- Main link of a palletizing robot: swings −40° to +75° and carries the elbow, 1,250 above the shoulder axis.
- Datum: shoulder axis and the arm's middle plane.
- Near side: drive output with its face at 173 and a 240 spigot, 5 deep; nine M16 on a 190 circle, three on 136; one 16 mm pin.
- Far side: ball bearing 125 × 22 between 90 and 112, located axially elsewhere; a crank turns beyond 122.
- Elbow: fixed 100 mm shaft; the hub turning on it is 226 wide and sweeps a 158 radius.
- Near end of the elbow: balancer bracket, eight M10 on a 130 circle, face at 165.
- Far end of the elbow: a bell crank turns on the shaft, beyond 172.
- Frame buffers: radius 232, 186 to 222 off the plane on the near side, to be met at −42° and +77°.
- Upper arm's buffers: within 61 of the plane, they meet this arm 234 below the elbow, at the back when the upper arm stands 57° up from square and at the front when it stands 63° down.
- Zero: an 8 mm gauge pin through the frame on the near side, 226 above the shoulder axis with the arm upright.
- Loads: 10.9 kN·m drive peak; 18.9 kN balancer pull, 298 off the plane.
- Cables run inside. They enter at the front through an M32 × 1.5 conduit elbow, 255 up and 70 to the near side; a clamp holds them to the far wall with two M8 screws, 560 up, 60 behind the axis and 70 ahead of it. Dusty hall. 200 a year.

The drive bends the arm fore and aft, and the offset balancer bends it sideways by 18.9 × 0.298 = 5.6 kN·m. A closed box resists both and hides the cables, so this is a cored sand casting in ductile iron.

The shank is about 290 deep and 236 wide, with 17 mm sides and front and back walls of about 20. The two bendings give roughly 7 and 5 MPa, so strength is ample and the depth serves stiffness.

The foot swells to the near side to meet the drive. On the far side the bearing's seat is 24 deep for a 22 mm ring, with 0.02 of slip, so the ring can slide and doesn't fight the drives' own bearings.

The top opens into a fork 232 wide inside, 3 mm clear of the hub each side. Its ears are 49 thick round the shaft. A cast lug on the foot spans 22° and meets one buffer at each end of the swing.

The model, in CadQuery:

```python
"""Lower arm."""

import math
import cadquery as cq


def polar(radius, degrees):
    return radius * math.cos(math.radians(degrees)), radius * math.sin(math.radians(degrees))


LOWER_ARM = 1250
DRAFT = 1.5  # degrees on cast walls
STOCK = 3  # on cast faces that are machined
CORE_PRINT = 40
LEAD_IN = 0.8  # chamfer on seats, pilots and shaft ends
SLIP = 0.02
FIXTURE_HOLE = 9  # takes the screws that hold a casting on the mill
THREADS = {10: (1.5, 8.5), 16: (2, 14)}  # pitch, tap drill
DRILL_POINT = 140
DOWEL = (16, 40)
DOWEL_ANGLE = 210
ZERO_PIN = 8  # each axis is set to zero by a gauge pin through two reamed holes
NEAR = (0, -1, 0)
FAR = (0, 1, 0)
FORWARD = (1, 0, 0)


def hub(x, y, radius):
    """A node of an outline that wraps round a pivot."""
    return x, y, radius, "hub"


def outline(nodes, z=0, inset=0):
    """The edges round nodes that run anticlockwise: (x, y) a corner, (x, y, radius) a rounded one, or hub(...).

    Only an outline without sharp corners can be inset."""
    centres = [cq.Vector(n[0], n[1], z) for n in nodes]
    wraps = [n[2] if len(n) == 4 else 0 for n in nodes]
    sides = []
    for k, centre in enumerate(centres):
        following = (k + 1) % len(nodes)
        span = centres[following] - centre
        angle = math.atan2(span.y, span.x) + math.asin((wraps[k] - wraps[following]) / span.Length)
        way = cq.Vector(math.cos(angle), math.sin(angle), 0)
        outward = cq.Vector(way.y, -way.x, 0)
        sides.append([centre + outward * (wraps[k] - inset), centres[following] + outward * (wraps[following] - inset), way])
    # setbacks of the rounded corners
    for k, node in enumerate(nodes):
        if len(node) == 3:
            before, after = sides[k - 1], sides[k]
            setback = node[2] * math.tan(before[2].getAngle(after[2]) / 2)
            before[1], after[0] = before[1] - before[2] * setback, after[0] + after[2] * setback
    edges = []
    for k, node in enumerate(nodes):
        before, after = sides[k - 1], sides[k]
        if len(node) > 2:
            edges.append(cq.Edge.makeTangentArc(before[1], before[2], after[0]))
        edges.append(cq.Edge.makeLine(after[0], after[1]))
    return edges


def drafted_wall(foot, top):
    """The wall between an edge and its inset copy: flat on a line, conical on an arc."""
    if foot.geomType() == "LINE":
        corners = [foot.startPoint(), foot.endPoint(), top.endPoint(), top.startPoint()]
        return cq.Face.makeFromWires(cq.Wire.makePolygon(corners, close=True))
    centre = foot.arcCenter()
    half_section = cq.Wire.makePolygon([centre, foot.startPoint(), top.startPoint(), top.arcCenter()], close=True)
    axis = (foot.startPoint() - centre).cross(foot.tangentAt(0)).normalized()
    sweep = math.degrees(foot.Length() / foot.radius())
    sector = cq.Solid.revolve(half_section, [], sweep, centre, centre + axis)
    return next(f for f in sector.Faces() if f.geomType() != "PLANE")


def boss(side_view, y_from, y_to, edge=0):
    """A side view (x, z) drawn out across the arm with draft, its end edge rounded."""
    inset = abs(y_to - y_from) * math.tan(math.radians(DRAFT))
    foot, top = outline(side_view, -y_from), outline(side_view, -y_to, inset)
    ends = [cq.Face.makeFromWires(cq.Wire.assembleEdges(edges)) for edges in (foot, top)]
    walls = [drafted_wall(a, b) for a, b in zip(foot, top)]
    solid = cq.Solid.makeSolid(cq.Shell.makeShell(ends + walls))
    body = cq.Workplane(obj=solid).rotate((0, 0, 0), (1, 0, 0), 90)
    return body.faces(">Y" if y_to > y_from else "<Y").edges().fillet(edge) if edge else body


def round_boss(x, z, radius, y_from, y_to):
    """A disc drawn out across the arm with draft."""
    height = abs(y_to - y_from)
    end_radius = radius - height * math.tan(math.radians(DRAFT))
    way = FAR if y_to > y_from else NEAR
    return cq.Workplane(obj=cq.Solid.makeCone(radius, end_radius, height, cq.Vector(x, y_from, z), cq.Vector(*way)))


def both_ways(side_view, near, far, edge=0):
    """The same to either side of the parting."""
    return boss(side_view, 0, near, edge).union(boss(side_view, 0, far, edge))


FRONT_VIEW = cq.Plane(origin=(0, 0, 0), xDir=(0, 0, 1), normal=(1, 0, 0))  # sketches in (z, -y)


def shaped(walls, widths, edge=0):
    """Drafted walls cut to a profile of widths, with the edges between the two rounded."""
    profile = cq.Wire.assembleEdges(outline(widths, -3000))
    prism = cq.Solid.extrudeLinear(profile, [], cq.Vector(0, 0, 6000)).moved(cq.Location(FRONT_VIEW))
    solid = walls.intersect(cq.Workplane(obj=prism)).solids().val()
    if edge:
        upright, level = [], []
        for f in solid.Faces():
            (upright if abs(f.normalAt().y) < 0.04 else level).append(f)
        wall_edges = [e for f in upright for e in f.Edges()]
        level_edges = [e for f in level for e in f.Edges()]
        rims = [
            e for e in solid.Edges()
            if any(e.isSame(w) for w in wall_edges) and any(e.isSame(v) for v in level_edges)
        ]
        solid = solid.fillet(edge, rims)
    return cq.Workplane(obj=solid)


def side_ring(count, radius, y, start=0, centre=(0, 0)):
    """Points on a bolt circle about an axis across the arm."""
    points = [polar(radius, start + 360 * k / count) for k in range(count)]
    return [(centre[0] + x, y, centre[1] + z) for x, z in points]


def facing(d):
    """A round pad cut down to its height."""
    return [(0, 0), (d, 0), (d, 2 * STOCK), (0, 2 * STOCK)]


def bore(d, depth):
    """A flat-bottomed or through bore, finished to size, with a lead-in."""
    return [(0, -depth), (d, -depth), (d, -LEAD_IN), (d + 2 * LEAD_IN, 0), (0, 0)]


def point_of(drill):
    return drill / 2 / math.tan(math.radians(DRILL_POINT / 2))


def drilled(d, depth):
    """A drilled hole; depth is that of its full diameter."""
    return [(0, -depth - point_of(d)), (d, -depth), (d, 0), (0, 0)]


def opened(d, depth, drill, drill_depth):
    """A drilled hole that is opened to d for part of its depth."""
    return [*drilled(drill, drill_depth)[:2], (drill, -depth), (d, -depth), (d, 0), (0, 0)]


def reamed(d, depth):
    """An H7 hole for a pin; its drill goes a little deeper."""
    return opened(d, depth, d - (0.3 if d < 13 else 0.5), depth + 1)


def tapped(d, depth, fine=0, drill_depth=0):
    """A tapped hole; depth is that of the thread, and the drill goes three pitches on, or as far as drill_depth."""
    pitch = fine or THREADS[d][0]
    return opened(d, depth, d - fine if fine else THREADS[d][1], drill_depth or depth + 3 * pitch)


def tools(out, at, profile):
    """A profile of (diameter, z) revolved about z, and set at each point with z along out."""
    tool = (
        cq.Workplane("XZ")
        .polyline([(d / 2, z) for d, z in profile])
        .close()
        .revolve(360, (0, 0, 0), (0, 1, 0))
        .val()
    )
    placed = [tool.moved(cq.Location(cq.Plane(origin=p, normal=out))) for p in at]
    return cq.Workplane(obj=cq.Compound.makeCompound(placed))


CRANK_BEARING_OD, CRANK_BEARING_WIDTH = 125, 22  # 6016-2RS C4

# The shoulder reducer's output
CARRIER = 240
OUTPUT_BOLTS = (3, 190, 16, 17)  # count in each of three groups, circle, thread, degrees apart
INNER_BOLTS = 136  # circle of a further bolt in each group
DOWEL_SUNK = 10  # how far past its middle the dowel is pressed in, so that it clears the frame as the arm goes in


def output_ring(y):
    """The bolts of the reducer's carrier, in its three posts."""
    count, circle, _, apart = OUTPUT_BOLTS
    outer = [p for k in range(count) for p in side_ring(3, circle / 2, y, 30 + apart * (k - (count - 1) / 2))]
    return outer + side_ring(3, INNER_BOLTS / 2, y, 30)


J2_STOP, J2_LUG, J2_LUG_R = 77, 22, (216, 248)  # the lug on the lower arm's foot spans so many degrees, and meets a buffer each way
ZERO_2 = (0, 226)
OUTPUT_Y, OUTPUT_PILOT = 173, 5  # the shoulder reducers' output faces, and how deep they sit in arm and crank
FOOT_R, FOOT_NEAR, FOOT_FAR, FOOT_PAD = 150, -168, 108, OUTPUT_Y + OUTPUT_PILOT
SHANK_HALF, FORK_IN, FORK_HALF, FORK_PAD, FORK_R, FORK_FLOOR = 118, 116, 160, 165, 105, 1016
LOWER_WALL, FOOT_WALL = 17, 30
FOOT_FACE, ELBOW_SEAT, TRUNNION_CIRCLE = 112, 100, 130
LUG_OUT = -216  # the end of the stop lug on the foot
ELBOW = (0, LOWER_ARM)
CONDUIT_PORT = (165.7, -70, 255)
BEARING_FLOAT = 2  # the crank's bearing slides in its seat, for the reducers locate arm and crank
ARM_CLAMP_X, ARM_CLAMP_Z = (-60, 70), 560


def lower_arm_outer():
    side = [hub(0, 0, FOOT_R + 2), (167, 180, 600), (167, 440, 2000), (142, 960, 2000), hub(*ELBOW, FORK_R + 3), (-139, 1040, 1000), (-131, 420, 2500)]
    widths = [
        (-200, -FOOT_FAR), (200, -FOOT_FAR, 1500), (420, -SHANK_HALF, 1500), (900, -SHANK_HALF, 280), (1090, -FORK_HALF, 280), (1400, -FORK_HALF),
        (1400, FORK_HALF), (1090, FORK_HALF, 280), (900, SHANK_HALF, 280), (370, SHANK_HALF, 250), (230, -FOOT_NEAR, 200), (-200, -FOOT_NEAR),
    ]
    lug = [(*polar(J2_LUG_R[r], J2_STOP + J2_LUG * end), 3) for r, end in ((0, 0), (1, 0), (1, 1), (0, 1))]
    body = shaped(both_ways(side, -200, 200), widths, 20)
    body = body.union(round_boss(0, 0, 132, FOOT_NEAR + 12, -FOOT_PAD - STOCK))
    body = body.union(round_boss(0, 0, 82, FOOT_FAR - 2, FOOT_FACE + STOCK))
    for y in (-1, 1):
        body = body.union(round_boss(*ELBOW, 84, y * (FORK_HALF - 2), y * (FORK_PAD + STOCK)))
    return body.union(boss(lug, FOOT_NEAR + 14, LUG_OUT, 2))


def lower_arm_hollow():
    wall, thick = SHANK_HALF - LOWER_WALL, FOOT_FAR - 26
    side = [hub(0, 0, FOOT_R - LOWER_WALL), (148, 180, 600), (148, 440, 2000), (121, FORK_FLOOR - 20, 30), (-119, FORK_FLOOR - 20, 30), (-110, 420, 2500)]
    widths = [
        (-200, -thick), (110, -thick, 300), (250, -wall + 6, 300), (400, -wall, 1000), (1100, -wall), (1100, wall), (365, wall, 250),
        (228, -FOOT_NEAR - 20, 100), (165, -FOOT_NEAR - 20, 30), (130, -FOOT_NEAR - FOOT_WALL - 6, 30), (-200, -FOOT_NEAR - FOOT_WALL - 6),
    ]
    mouth = [(-103, 950, 10), (103, 950, 10), (103, 1002, 30), (150, 1060, 10), (-150, 1060, 10), (-103, 1002, 30)]
    fork = [(-220, 900, 20), (220, 900, 20), (220, 1420, 20), (-220, 1420, 20)]
    slot = [(FORK_FLOOR - 2, 0), (FORK_FLOOR + 1, -FORK_IN, 70), (1450, -FORK_IN), (1450, FORK_IN), (FORK_FLOOR + 1, FORK_IN, 70)]
    room = shaped(both_ways(side, -200, 200), widths, 12)
    room = room.union(shaped(both_ways(fork, -200, 200), slot))
    room = room.union(both_ways(mouth, -55, 55, 6))  # the cables' way into the fork
    room = room.union(round_boss(0, 0, 55, 60, FOOT_FACE + 50))
    # the core of the elbow's bore, with its prints
    core = round_boss(*ELBOW, ELBOW_SEAT / 2 - 1, 0, -FORK_PAD - CORE_PRINT).union(
        round_boss(*ELBOW, ELBOW_SEAT / 2 - 1, 0, FORK_PAD + CORE_PRINT)
    )
    return room.union(core)


arm = lower_arm_outer().cut(lower_arm_hollow())

# Foot: the reducer's seat, screws and dowel
foot = [(0, -FOOT_PAD, 0)]
arm = arm.cut(tools(NEAR, foot, facing(274)))
arm = arm.cut(tools(NEAR, foot, bore(CARRIER, OUTPUT_PILOT)))
arm = arm.cut(tools(NEAR, output_ring(-OUTPUT_Y), tapped(OUTPUT_BOLTS[2], 28, drill_depth=34)))
dowel_at = side_ring(1, OUTPUT_BOLTS[1] / 2, -OUTPUT_Y, DOWEL_ANGLE)
arm = arm.cut(tools(NEAR, dowel_at, reamed(DOWEL[0], DOWEL[1] / 2 + DOWEL_SUNK)))

# Seat of the crank's bearing
steady = [(0, FOOT_FACE, 0)]
arm = arm.cut(tools(FAR, steady, facing(174)))
arm = arm.cut(tools(FAR, steady, bore(CRANK_BEARING_OD + SLIP, CRANK_BEARING_WIDTH + BEARING_FLOAT)))

# Ears of the fork
for out, y in ((NEAR, -FORK_PAD), (FAR, FORK_PAD)):
    ear = [(ELBOW[0], y, ELBOW[1])]
    arm = arm.cut(tools(out, ear, facing(184)))
    arm = arm.cut(tools(out, ear, bore(ELBOW_SEAT, FORK_PAD - FORK_IN + 1)))
arm = arm.cut(tools(NEAR, side_ring(8, TRUNNION_CIRCLE / 2, -FORK_PAD, 0, ELBOW), tapped(10, 22)))

# Zero pin
arm = arm.cut(tools(NEAR, [(ZERO_2[0], LUG_OUT, ZERO_2[1])], reamed(ZERO_PIN, 15)))

# Fixture holes in line through both walls
for out, y in ((NEAR, -SHANK_HALF), (FAR, SHANK_HALF)):
    clamps = [(x, y, z) for x in ARM_CLAMP_X for z in (ARM_CLAMP_Z, 820)]
    arm = arm.cut(tools(out, clamps, drilled(FIXTURE_HOLE, LOWER_WALL + 4)))

# Conduit port
arm = arm.cut(tools(FORWARD, [CONDUIT_PORT], tapped(32, 30, fine=1.5)))

result = arm
```
